Cover for the open tank of a parts washer, hinged at the rear and lifted by hand many times a day.

- Datum: centre of the tank, at the top of its rim.
- The rim is flat, 745 x 508 mm outside and 20 mm wide, with round corners. The lid rests on it all round except at the hinge.
- The hinge axis is 259 mm behind the centre and 3.5 mm up. One leaf lies on the rear rim, 599 mm long and 1.2 mm thick, from 239 mm back. The other is welded on the lid's top, 14 mm up and from 221 mm back.
- A stiffener, 680 x 88 mm, is welded under the top, 13 mm in front of the centre. It takes a stay's push of 190 N.
- Splashes stay inside and dust stays out.
- Mass: 3 kg at most. Yearly: 20,000.

A shallow tray drawn in one piece has no seams and gets its stiffness from its edges. I use 0.76 mm DC01, blanked, drawn and trimmed; it weighs about 2.5 kg. The stay's push goes into the welded stiffener, so the sheet itself can be thin.

The tray is 720 x 483 mm and 14 mm deep, which brings its top level with the upper hinge leaf. A 23 mm flange laps 12.5 mm over the rim and runs on past it. From there a 7 mm lip hangs down outside, which stiffens the edge and covers the gap. Fingers lift the lid by this lip, and a bare trimmed edge of 0.76 mm sheet can cut them. So the drawing calls for the lip's edge to be deburred and rounded to at least 0.2 mm on both sides, after trimming and ahead of painting.

At the rear the flange is trimmed 5 mm short of the hinge axis. Over 604 mm it is cut right back to the wall, because the lower leaf lies there. The wall then ends about 1.7 mm above the rim, clear of the 1.2 mm leaf.

The model, in build123d:

```python
"""Lid, drawn upside down: z = 0 is its top face, 14 mm above the tank's rim; z runs down and y to the front."""

from math import radians, tan
from build123d import *

G22 = 0.76
DIE_R = 4
KNUCKLE = 25
KNUCKLES = 12
HINGE_L = 2 * KNUCKLE * KNUCKLES
TANK_LEAF = 20
HINGE_Y = 259
# The lip's edge is deburred and rounded to at least 0.2 on both sides before painting: a note on the drawing, not modelled
LID = dict(length=720, width=483, corner=70, depth=14, edge=5, t=G22, flange=23, lip=-7)
LID_BACK, RELIEF_L, RELIEF_LEFT = HINGE_Y - 5, HINGE_L + 4, 0.3  # the flange is trimmed at the rear, and back to the wall over the tank's leaf


def section(points, t, radii=None):
    """Folded sheet of thickness t about a centre line."""
    with BuildSketch() as s:
        with BuildLine():
            FilletPolyline(*points, radius=radii or 1.5 * t)
        trace(line_width=t)
    return s.sketch


def drawn(length, width, corner, depth, edge, t, flange=0, lip=0, flare=0):
    """A drawn pan on z = 0 by its outside sizes, with an outward flange and a lip if given (turned back; onward if negative)."""
    h, inset = t / 2, edge + 1
    wall = [(-inset, h), (-h, h), (depth * tan(radians(flare)) - h, depth - h * bool(flange))]
    wall += [(flange - h, depth - h), (flange - h, depth - lip)] if lip else [(flange, depth - h)] if flange else []
    with BuildPart() as p:
        with BuildSketch(mode=Mode.PRIVATE) as plan:
            RectangleRounded(length, width, corner)
        with BuildSketch(Plane((length / 2, corner - width / 2, 0), (1, 0, 0), (0, -1, 0))):
            add(section(wall, t, [edge - h] + [DIE_R + h] * (len(wall) - 3)))
        sweep(path=plan.wire())
        with BuildSketch():
            RectangleRounded(length - 2 * inset, width - 2 * inset, corner - inset)
        extrude(amount=t)
    return p.part


with BuildPart() as p:
    add(drawn(**LID))
    split(bisect_by=Plane.XZ.offset(LID_BACK), keep=Keep.BOTTOM)
    with BuildSketch():
        with Locations((0, -LID_BACK)):
            Rectangle(RELIEF_L, 2 * TANK_LEAF)
        RectangleRounded(LID["length"] + 2 * RELIEF_LEFT, LID["width"] + 2 * RELIEF_LEFT, LID["corner"] + RELIEF_LEFT, mode=Mode.SUBTRACT)
    extrude(amount=LID["depth"], mode=Mode.SUBTRACT)

result = p.part
```
